- Lower half of a clamp that holds a drone's arm, a carbon tube of 28 mm outside diameter.
- It stands on a flat plate; the tube's axis lies 15 mm above that face.
- Two M3 x 40 bolts, threaded right up to the head, come up through the plate, 20 mm to each side of the axis. They go on through an upper half and a second plate to nuts.
- The bolts must stand by themselves while the tube is laid in from above.
- The two halves must grip the tube before they touch each other.
- Room on the plate: 8.3 mm along the tube, centred on the bolts, and 48.1 mm across. A press-in nut and a cable grommet stand close beside it.
- Load: up to 450 N downward from the tube in a hard landing.
- Outdoors. 180 a year.

The bolts have to stand up like studs, so this half carries the thread. Each hole is tapped for the 6 mm next to the plate and opened to 3.4 mm above, so the bolt turns in only a short thread and runs free the rest of the way.

I mill it from 6061-T6 and have it anodised, since bare aluminium corrodes against carbon in the wet. The load is mild: 450 N on 28 x 8 mm of tube is 2.0 MPa, so 8 mm along the tube is enough. Across, 48 mm leaves 2.5 mm of metal outside the tapped holes. Under the tube only 1 mm remains, which is acceptable because the plate backs it.

The top face stops 0.25 mm short of the tube's axis. With the same on the other half there is a 0.5 mm gap, and the bolts' pull goes into the tube. The two edges where the bore meets that face are rounded by 0.5 mm so they don't cut into the carbon.

CAD program (build123d, mm):

```python
"""Clamp saddle, drawn upside down: the tube's axis is z, and the face that stands on the plate lies at y = 15."""

from build123d import *

ARM_D = 28
M3 = 3
M3_CLEAR = 3.4
PLATE_GAP = 30
CLAMP_W = 48
CLAMP_T = 8
CLAMP_BOLT = 20
CLAMP_SPLIT = 0.5
CLAMP_CORNER = 1.5
CLAMP_LEAD = 0.5
SADDLE_THREAD = 6


def clamp_outline():
    """Half an arm clamp, seen along the tube, whose axis is the origin."""
    with BuildSketch() as sketch:
        with Locations((0, CLAMP_SPLIT / 2)):
            Rectangle(CLAMP_W, (PLATE_GAP - CLAMP_SPLIT) / 2, align=(Align.CENTER, Align.MIN))
        fillet(sketch.vertices(), CLAMP_CORNER)
        Circle(ARM_D / 2, mode=Mode.SUBTRACT)
        fillet(sketch.vertices().sort_by_distance((0, 0, 0))[:2], CLAMP_LEAD)
    return sketch.sketch


with BuildPart() as clamp:
    extrude(clamp_outline(), CLAMP_T / 2, both=True)
    with Locations(Plane.ZX), Locations((0, -CLAMP_BOLT), (0, CLAMP_BOLT)):
        Hole(M3 / 2)  # tapped, so that the bolts stand as studs while the arms are laid in
        Hole(M3_CLEAR / 2, PLATE_GAP / 2 - SADDLE_THREAD)

result = clamp.part
```
